A forearm cuff turns 60 degrees each way inside a fixed arc, and its open edge must never close on skin or a sleeve against the parts beside it. About the arm's axis, the cuff's outer radius is 51.5 mm, and its near edge rests 4 mm above the axis on the outboard side. The fixed block beside it has a flat inner face 55 mm outboard, up to 53 mm above the axis, with M3 threads 47 above it and 26 mm apart. From 11 to 42 mm above the axis a bar lies flush in that face, and slides along the arm when the forearm's length is set. Along the arm the arc is 50 mm wide and the block 55; they end level toward the hand, and the threads lie 13 and 39 mm back from there. A cable loop rolls outside, no closer than 57 mm to the axis. The guard sees only rubbing and a leaning hand. One goes on each of 100 machines a year.

What pinches is an edge, so the guard is one smooth wall with no edge of its own within the cuff's sweep. It is 2 mm 5052 sheet, laser-cut and rolled, since that alloy bends without cracking.

Outside it measures 55 mm, flush on the block's face, and inside 53, which leaves the cuff 1.5 mm. The cable loop keeps 2 mm on the other side. The sliding bar may brush the guard's back, but only while the length is set by hand. The upper part is straight, 52 mm high, and carries the screws. From the level of the axis it follows the cuff down for 80 degrees. The cuff's edge starts 4 degrees higher and goes down to 56, so it stops 24 degrees before the guard ends.

Above the axis the sheet alone would miss the need. Turned up 60 degrees, the cuff's edge stands 31 mm from the straight wall, and on its way back it would close to 1.5 mm, on any finger or sleeve between. So a foam block fills this hollow, with its face 53 mm from the axis, and the gap stays between 1.5 and 1.7 mm all the way. Its lower edge, 5 mm above the axis, is skived to 0.2 mm and leaves no step.

The block's lip ends 20 mm from the middle, 3 degrees past the cuff's edge. Cut off level at 47 mm above the axis, as high as that edge comes, the block would end 2 degrees short of it, and in a feather that the arm would curl under. Its top is therefore at 55 mm, which makes the lip 6 mm thick. Any further in, the lip would only narrow the way in for the arm. The block is soft closed-cell EVA, for the arm is laid in past it, from the inboard side and with the cuff turned up 35 degrees. It is bonded on once the screws are tight, and must be cut away if the guard ever comes off. The program draws it in one with the sheet.

The two M3 screws are countersunk from the inside. Their heads need 1.9 mm of the 2 mm sheet, so nothing stands in the cuff's way. The sheet's top corners are rounded to 8 mm, and its width is the arc's 50 mm. The foam stays 1 mm inside each end.

The part in CadQuery (millimetres):

```python
"""Cuff shield. A smooth wall from the fixed block down round the turning cuff, whose open edge is called its horn below.

The arm's axis is y = z = 0; x runs along it from the elbow's axis toward the hand, -y is outboard and +z is up.
"""

import math
import cadquery as cq


def polar(r, angle):
    return (r * math.cos(math.radians(angle)), r * math.sin(math.radians(angle)))


CLEARANCE = 3.4
SUNK_HEAD = 2.24  # times the thread
SCREW = 3

CLAMP_TOP = 53
SHIELD_THICK, SHIELD_END, SHIELD_TOP, SHIELD_CORNER = 2, 260, CLAMP_TOP - 1, 8  # it ends at this angle, which the cuff's horn never passes
FOAM_Z, FOAM_LIP = (5, 55), -20  # the foam block's lower edge and top; the end of its lip, which the horn never passes either
SCREW_X, SCREW_Z = (92, 118), 47

outside, (rear, front) = 55, (81, 131)
inside = outside - SHIELD_THICK
halfway = (180 + SHIELD_END) / 2

shield = (
    cq.Workplane("YZ", origin=(rear, 0, 0))
    .moveTo(-outside, SHIELD_TOP)
    .lineTo(-outside, 0)
    .threePointArc(polar(outside, halfway), polar(outside, SHIELD_END))
    .lineTo(*polar(inside, SHIELD_END))
    .threePointArc(polar(inside, halfway), (-inside, 0))
    .lineTo(-inside, SHIELD_TOP)
    .close()
    .extrude(front - rear)
    .faces(">Z")
    .edges("|Y")
    .fillet(SHIELD_CORNER)
)

# countersunk from the inner face
shield = (
    shield.copyWorkplane(cq.Workplane("ZX", origin=(0, -inside, 0)))
    .pushPoints([(SCREW_Z, x) for x in SCREW_X])
    .cskHole(CLEARANCE, SUNK_HEAD * SCREW, 90)
)

# the foam block, bonded on over the tightened screws; it fills the hollow that the horn would close
foam = (
    cq.Workplane("YZ", origin=(rear + 1, 0, 0))
    .moveTo(-inside, FOAM_Z[0])
    .lineTo(FOAM_LIP, FOAM_Z[0])
    .lineTo(FOAM_LIP, FOAM_Z[1])
    .lineTo(-inside, FOAM_Z[1])
    .close()
    .extrude(front - rear - 2)
    .cut(cq.Workplane("YZ", origin=(rear, 0, 0)).circle(inside).extrude(front - rear))
)

result = shield.union(foam)
```
